Upper housing of a model-aircraft servo; 30,000 a year. Datum: output axis, joint plane z = 0, +y to the output end.

- Layer below: 20.2 × 40.3 mm, from y = 10.1 to −30.2. Its lips stand 1.15 mm inside that outline, up to 2.8 high.
- Four 2 mm thread-forming screws at x ±7.8, y 7.8 and −27.9, reaching z = 5.3.
- Ball bearing 6 × 10 × 2.5 at z 9.9 to 12.4; 150 N sideways, about 240 N with the output against a stop.
- Pin bushes, shank 3.6 × 2.2, at y −10.8 and −19.8; flange undersides at z 8.7 and 9.0.
- Gears: 17.3 across on the output axis up to z 6.0; 14.5 across at y −10.8, z 6.4 to 8.6; at y −19.8, 14.8 across up to z 1.4, 9.6 up to z 6.0 and 5.1 up to z 8.9.
- A steel lug, 2.5 across on radius 5.5, z 6 to 9, must stop at ±100° from +y under 356 N.
- Mounting: four grommets on 48 × 10, centred at y −10.05, slid in from the ends; neck 4.6, tail 2.7, for a 2.1 plate.
- An arm sweeps above z 14.6.
- A label, 12.2 × 16.3 × 0.25 mm, is glued on top, centred on x = 0, y −15.85.

Bearing seat, bush seats, stops and mounting tabs all belong in one piece, so that their positions come from one tool. At 30,000 a year that means injection moulding, in PA6-GF30 for stiffness.

The upright walls are 1 mm thick, which leaves 18.0 mm inside at the joint for the 17.3 mm gear. The bearing presses into a 9.95 mm seat and the bushes into 3.57 mm holes. Screw pilots are 1.6 mm across and 6.2 deep, so the screws never bottom.

Two posts cradle the lug at the ends of its travel. A curved rib outside the lug's path ties them to the roof.

The tabs are 2.1 mm thick with holes open to their ends, so the grommets slide in. A 1.2 mm rib braces each tab against the end wall. The boss round the shaft ends at z = 13.6, 1 mm under the arm.

CAD program (FreeCAD, mm):

```python
"""Top case. The joint plane lies at z = 23.6 here: take 23.6 off any z to get the brief's."""

import math
import FreeCAD as App
import Part
from FreeCAD import Vector

SIDES = (-1, 1)
CASE_W, CASE_L, CASE_H = 20.2, 40.3, 37.2
CASE_BACK = 10.1
CASE_FRONT = CASE_BACK - CASE_L
CASE_Y = CASE_BACK - CASE_L / 2
CORNER_R = 0.8
WALL = 1.2
DRAFT = 0.5
DECK_TOP = 23.6
SCREW_INSET = 2.3
SCREW_X, SCREW_Y = CASE_W / 2 - SCREW_INSET, CASE_L / 2 - SCREW_INSET
CASE_SCREWS = [(i * SCREW_X, CASE_Y + j * SCREW_Y) for i in SIDES for j in SIDES]
CASE_SCREW_HOLE = 2.2
CASE_SCREW_PILOT = 1.6
SCREW_BOSS_R = 2
LEAD_IN = 0.3
TOP_INSET, TOP_WALL = 0.1, 1
EAVES, RIDGE = 31.6, 34
TAB_SPAN, TAB_Z, TAB_T, TAB_R = 54, 24.4, 2.1, 2.2
TAB_TOP = TAB_Z + TAB_T
MOUNT_X, MOUNT_Y = 10, 48  # standard servo mounting pattern
MOUNT_D, MOUNT_GAP = 4.6, 2.7
MOUNTS = [(i * MOUNT_X / 2, CASE_Y + j * MOUNT_Y / 2) for j in SIDES for i in SIDES]
RIB_W, RIB_TOP, RIB_FLAT = 1.2, 28.6, 1.3
HOUSING_FOOT = (31, 8.7, -28, -2, 4.6)  # z, half width, front, back, corner radius
HOUSING_CROWN = (36.2, 7.1, -25.2, -3.6, 2)
HOUSING_TOP = HOUSING_CROWN[0]
BOSS_FOOT_R, BOSS_TOP_R = 8.2, 7.2
BOSS_RING_D, BOSS_LAND_D, SHAFT_HOLE_D = 11.6, 9, 6.5
EDGE_R, CROWN_R, FOOT_R = 0.3, 0.6, 0.4
LABEL_W = 12.2
LABEL_L = 16.3
LABEL_R = 1
LABEL_Y = -15.85
RECESS = 0.15
PILOT_TOP = 29.8


class Gear:
    def __init__(self, module, teeth, shift):
        self.pitch_r = module * teeth / 2
        self.tip_r = self.pitch_r + module * (1 + shift)


PINION_1, WHEEL_2 = Gear(0.3, 12, 0.4), Gear(0.3, 48, -0.4)
WHEEL_3 = Gear(0.4, 35, -0.4)
PINION_3, OUTPUT_WHEEL = Gear(0.4, 12, 0.4), Gear(0.4, 42, -0.4)
CENTRE_Y = -(PINION_3.pitch_r + OUTPUT_WHEEL.pitch_r)
END_Y = CENTRE_Y - (PINION_1.pitch_r + WHEEL_2.pitch_r)
END_PLAY = 0.1
WHEEL_2_Z = 23.5
WHEEL_3_Z, WHEEL_3_T = 30, 2.2
HAT_H = 6.1
HAT_ROOF = 1.7
PINION_2_L = 4.6
PINION_3_L = 6.8
PINION_2_Z = WHEEL_2_Z + HAT_H - HAT_ROOF
PINION_3_Z = WHEEL_3_Z + WHEEL_3_T - PINION_3_L
BUSH_D = 3.6
BUSH_L = 2.5
BUSH_FLANGE_T = 0.3
BUSH_SEAT_D, BUSH_BOSS_D, BUSH_RIB_W, BUSH_RIB_PITCH = BUSH_D - 0.03, 5.9, 1, 3.4
CENTRE_BUSH_Z = PINION_3_Z + PINION_3_L + END_PLAY
END_BUSH_Z = PINION_2_Z + PINION_2_L + END_PLAY
UPPER_BEARING = (6, 10, 2.5)
UPPER_SEAT_D = UPPER_BEARING[1] - 0.05
UPPER_BEARING_Z, OUTPUT_Z = 33.5, 23.5
SKIRT_H = 1.9
OUTPUT_T = 4.2
OUTPUT_FACE = OUTPUT_Z + SKIRT_H + OUTPUT_T
TRAVEL = 100
STOP_LUG_D = 2.5
STOP_LUG_R = 5.5
STOP_POST_T, STOP_POST_R, STOP_POST_MOUTH = 4.4, 5.1, 0.5  # each post cradles the lug, from this far ahead of its centre
STOP_CORINGS, STOP_CORING_D, STOP_CORING_H = [(i * 7.7, -4.4) for i in SIDES], 1.8, 2.6
STOP_TIE_R = 7  # a curved rib outside the lug's way ties both posts to the roof

ORIGIN, AXIS_Z = Vector(0, 0, 0), Vector(0, 0, 1)


def rounded_rectangle(width, length, radius, x, y, z):
    """A level wire centred on (x, y, z)."""
    dx, dy = width / 2 - radius, length / 2 - radius
    arcs = [Part.makeCircle(radius, Vector(x + i * dx, y + j * dy, z), AXIS_Z, start, start + 90)
            for i, j, start in ((1, 1, 0), (-1, 1, 90), (-1, -1, 180), (1, -1, 270))]
    edges = []
    for arc, following in zip(arcs, arcs[1:] + arcs[:1]):
        edges += [arc, Part.makeLine(arc.Vertexes[-1].Point, following.Vertexes[0].Point)]
    return Part.Wire(edges)


def drafted_block(width, length, radius, x, y, z, height, draft):
    """A rounded block that narrows upwards by the draft angle."""
    inset = height * math.tan(math.radians(draft))
    foot = rounded_rectangle(width, length, radius, x, y, z)
    top = rounded_rectangle(width - 2 * inset, length - 2 * inset, radius - inset, x, y, z + height)
    return Part.makeLoft([foot, top], True, True)


def turned(points):
    """A solid of revolution about z from (radius, z) points."""
    corners = [Vector(r, 0, z) for r, z in points]
    return Part.Face(Part.makePolygon(corners + corners[:1])).revolve(ORIGIN, AXIS_Z, 360)


def countersunk_hole(x, y, z, radius, mouth_r, depth):
    """A blind hole that runs up from z, with a 90 degree countersink."""
    hole = turned([(0, 0), (mouth_r, 0), (radius, mouth_r - radius), (radius, depth), (0, depth)])
    return hole.translated(Vector(x, y, z))


def side_profile(points, half_width):
    """A solid from (y, z) points, as wide on both sides of x = 0."""
    corners = [Vector(-half_width, y, z) for y, z in points]
    return Part.Face(Part.makePolygon(corners + corners[:1])).extrude(Vector(2 * half_width, 0, 0))


def screw_bosses(radius):
    """A boss round each case screw, which runs on into the corner."""
    return [drafted_block(4 * radius, 4 * radius, radius, i * (SCREW_X + radius), CASE_Y + j * (SCREW_Y + radius),
                          DECK_TOP, RIDGE - DECK_TOP, -DRAFT) for i in SIDES for j in SIDES]


def housing_section(z, inset=0.0):
    """The raised gear housing at height z."""
    share = (z - HOUSING_FOOT[0]) / (HOUSING_CROWN[0] - HOUSING_FOOT[0])
    _, half, front, back, radius = (a + (b - a) * share for a, b in zip(HOUSING_FOOT, HOUSING_CROWN))
    return rounded_rectangle(2 * (half - inset), back - front - 2 * inset, radius - inset, 0, (front + back) / 2, z)


def above_gable(drop=0.0):
    """All that lies over the sloping shoulders of the top case."""
    return side_profile([(CASE_FRONT, EAVES - drop), (0, RIDGE - drop), (CASE_BACK, EAVES - drop),
                         (CASE_BACK, CASE_H), (CASE_FRONT, CASE_H)], CASE_W)


def stop_posts():
    """Both stop posts and their tie, drafted to widen upwards."""
    z, height = OUTPUT_FACE + 0.3, HOUSING_TOP - OUTPUT_FACE
    spread = height * math.tan(math.radians(DRAFT))
    base = Vector(0, 0, z)
    tie_r = STOP_TIE_R + TOP_WALL
    posts = Part.makeCone(tie_r, tie_r + spread, height, base)
    posts = posts.cut(Part.makeCone(STOP_TIE_R, STOP_TIE_R - spread, height, base))
    posts = posts.common(Part.makeBox(CASE_W, CASE_W, height, Vector(-CASE_W / 2, -STOP_POST_T / 2, z)))
    for i in SIDES:
        x = -i * (STOP_POST_MOUTH + STOP_POST_T / 2)
        sections = []
        for level, grow in ((z, 0), (z + height, spread)):
            x1, x2 = x - STOP_POST_T / 2 - grow, x + STOP_POST_T / 2 + grow
            y1, y2 = STOP_POST_R - grow, STOP_POST_R + 6 + grow
            sections.append(Part.makePolygon([Vector(x1, y1, level), Vector(x2, y1, level), Vector(x2, y2, level),
                                              Vector(x1, y2, level), Vector(x1, y1, level)]))
        post = Part.makeLoft(sections, True, True)
        lug_r = STOP_LUG_D / 2 + 0.02
        lug = Part.makeCone(lug_r, lug_r - spread, height, Vector(0, STOP_LUG_R, z))
        posts = posts.fuse(post.rotated(ORIGIN, AXIS_Z, i * TRAVEL))
        posts = posts.cut(lug.rotated(ORIGIN, AXIS_Z, i * TRAVEL))
    wheel_r = WHEEL_3.tip_r + 0.5
    posts = posts.cut(Part.makeCone(wheel_r, wheel_r - spread, height, Vector(0, CENTRE_Y, z)))
    return posts.removeSplitter()


def gear_room():
    """The hollow of the top case, with its screw bosses, bush bosses, ribs and stop posts standing in it."""
    seat_z = UPPER_BEARING_Z - 0.2
    inset = TOP_INSET + TOP_WALL
    room = drafted_block(CASE_W - 2 * inset, CASE_L - 2 * inset, CORNER_R, 0, CASE_Y, DECK_TOP, RIDGE - DECK_TOP, DRAFT)
    for boss in screw_bosses(SCREW_BOSS_R):
        room = room.cut(boss)
    room = room.cut(above_gable(WALL))
    room = room.fuse(Part.makeLoft([housing_section(EAVES - 1.5, WALL), housing_section(HOUSING_TOP - WALL, WALL)], True))
    room = room.cut(Part.makeCone(6.3, 6.4, CASE_H - seat_z, Vector(0, 0, seat_z)))
    room = room.fuse(Part.makeCone(7.2, 7, 2.8, Vector(0, 0, seat_z - 2.8)))
    room = room.fuse(Part.makeCylinder(WHEEL_3.tip_r + 0.3, WHEEL_3_T, Vector(0, CENTRE_Y, WHEEL_3_Z + 0.3)))
    room = room.removeSplitter()
    for y, z in ((CENTRE_Y, CENTRE_BUSH_Z), (END_Y, END_BUSH_Z)):
        room = room.cut(Part.makeCone(BUSH_BOSS_D / 2, BUSH_BOSS_D / 2 + 0.1, 4, Vector(0, y, z + BUSH_FLANGE_T)))
    for j in SIDES:
        y = CENTRE_Y + j * BUSH_RIB_PITCH / 2
        room = room.cut(Part.makeBox(CASE_W, BUSH_RIB_W, 3, Vector(-CASE_W / 2, y - BUSH_RIB_W / 2, CENTRE_BUSH_Z + BUSH_FLANGE_T)))
    room = room.cut(stop_posts())
    for x, y in STOP_CORINGS:
        room = room.fuse(Part.makeCylinder(STOP_CORING_D / 2, STOP_CORING_H, Vector(x, y, OUTPUT_FACE)))
    return room.removeSplitter()


tab_l = (TAB_SPAN - CASE_L) / 2
bearing_top = UPPER_BEARING_Z + UPPER_BEARING[2]

# Shell with gabled shoulders
shell_w, shell_l = CASE_W - 2 * TOP_INSET, CASE_L - 2 * TOP_INSET
case = Part.Face(rounded_rectangle(shell_w, shell_l, CORNER_R, 0, CASE_Y, DECK_TOP)).extrude(Vector(0, 0, TAB_Z - DECK_TOP))
case = case.fuse(drafted_block(shell_w, shell_l, CORNER_R, 0, CASE_Y, TAB_Z, CASE_H - TAB_Z - 1, DRAFT))
case = case.cut(above_gable()).removeSplitter()
case = case.makeFillet(EDGE_R, [e for e in case.Edges if e.CenterOfMass.z > EAVES - 0.1])

# Gear housing and bearing boss
housing = Part.makeLoft([housing_section(HOUSING_FOOT[0]), housing_section(HOUSING_TOP)], True)
housing = housing.makeFillet(CROWN_R, [e for e in housing.Edges if e.CenterOfMass.z > HOUSING_TOP - 0.01])
case = case.fuse(housing).removeSplitter()
shoulder = [f for f in case.Faces if isinstance(f.Surface, Part.Plane) and len(f.Wires) > 1][0]
housing_foot = min(shoulder.Wires, key=lambda wire: wire.BoundBox.DiagonalLength)
case = case.makeFillet(FOOT_R, housing_foot.Edges)
boss = Part.makeCone(BOSS_FOOT_R, BOSS_TOP_R, CASE_H - HOUSING_FOOT[0], Vector(0, 0, HOUSING_FOOT[0]))
boss = boss.makeFillet(EDGE_R, [e for e in boss.Edges if e.CenterOfMass.z > CASE_H - 0.01])
case = case.fuse(boss).removeSplitter()

# Mounting tabs, each with a rib
tab_foot = TAB_Z - RIB_W / 2  # the tabs reach half a rib's width below TAB_Z
tab_h = TAB_TOP - tab_foot
tabs = Part.Face(rounded_rectangle(CASE_W, TAB_SPAN, TAB_R, 0, CASE_Y, tab_foot)).extrude(Vector(0, 0, tab_h))
gap_l = CASE_L - 2 * TOP_WALL
tabs = tabs.cut(Part.makeBox(CASE_W, gap_l, tab_h, Vector(-CASE_W / 2, CASE_Y - gap_l / 2, tab_foot)))
for x, y in MOUNTS:
    slot_y = y + math.copysign(MOUNT_D / 2, y)
    tabs = tabs.cut(Part.makeCylinder(MOUNT_D / 2, tab_h, Vector(x, y, tab_foot)))
    tabs = tabs.cut(Part.makeBox(MOUNT_GAP, MOUNT_D, tab_h, Vector(x - MOUNT_GAP / 2, slot_y - MOUNT_D / 2, tab_foot)))
case = case.fuse(tabs)
for j in SIDES:
    root = CASE_Y + j * CASE_L / 2
    corners = [(root - j * TOP_WALL / 2, TAB_TOP), (root + j * tab_l, TAB_TOP), (root + j * RIB_FLAT, RIB_TOP), (root - j * TOP_WALL / 2, RIB_TOP)]
    case = case.fuse(side_profile(corners, RIB_W / 2))
case = case.removeSplitter()

# Recesses for the label and round the shaft
label = rounded_rectangle(LABEL_W + 0.3, LABEL_L + 0.3, LABEL_R + 0.15, 0, LABEL_Y, HOUSING_TOP - RECESS)
case = case.cut(Part.Face(label).extrude(Vector(0, 0, RECESS)))
ring = Part.makeCylinder(BOSS_RING_D / 2, RECESS, Vector(0, 0, CASE_H - RECESS))
ring = ring.cut(Part.makeCylinder(BOSS_LAND_D / 2, RECESS, Vector(0, 0, CASE_H - RECESS)))
case = case.cut(ring)

# Gear room, bearing seat, bush seats and screw pilots
case = case.cut(gear_room())
seat_r, seat_z = UPPER_SEAT_D / 2, UPPER_BEARING_Z - 0.2
case = case.cut(turned([(0, seat_z), (seat_r + LEAD_IN, seat_z), (seat_r, seat_z + LEAD_IN), (seat_r, bearing_top), (seat_r - 0.6, bearing_top),
                        (seat_r - 0.6, bearing_top + RECESS), (SHAFT_HOLE_D / 2, bearing_top + RECESS), (SHAFT_HOLE_D / 2, CASE_H), (0, CASE_H)]))
for y, z in ((CENTRE_Y, CENTRE_BUSH_Z), (END_Y, END_BUSH_Z)):
    case = case.cut(countersunk_hole(0, y, z + BUSH_FLANGE_T, BUSH_SEAT_D / 2, BUSH_SEAT_D / 2 + 0.2, BUSH_L - BUSH_FLANGE_T + END_PLAY))
for x, y in CASE_SCREWS:
    case = case.cut(countersunk_hole(x, y, DECK_TOP, CASE_SCREW_PILOT / 2, CASE_SCREW_HOLE / 2, PILOT_TOP - DECK_TOP))

result = case.removeSplitter()
Part.show(result)
```
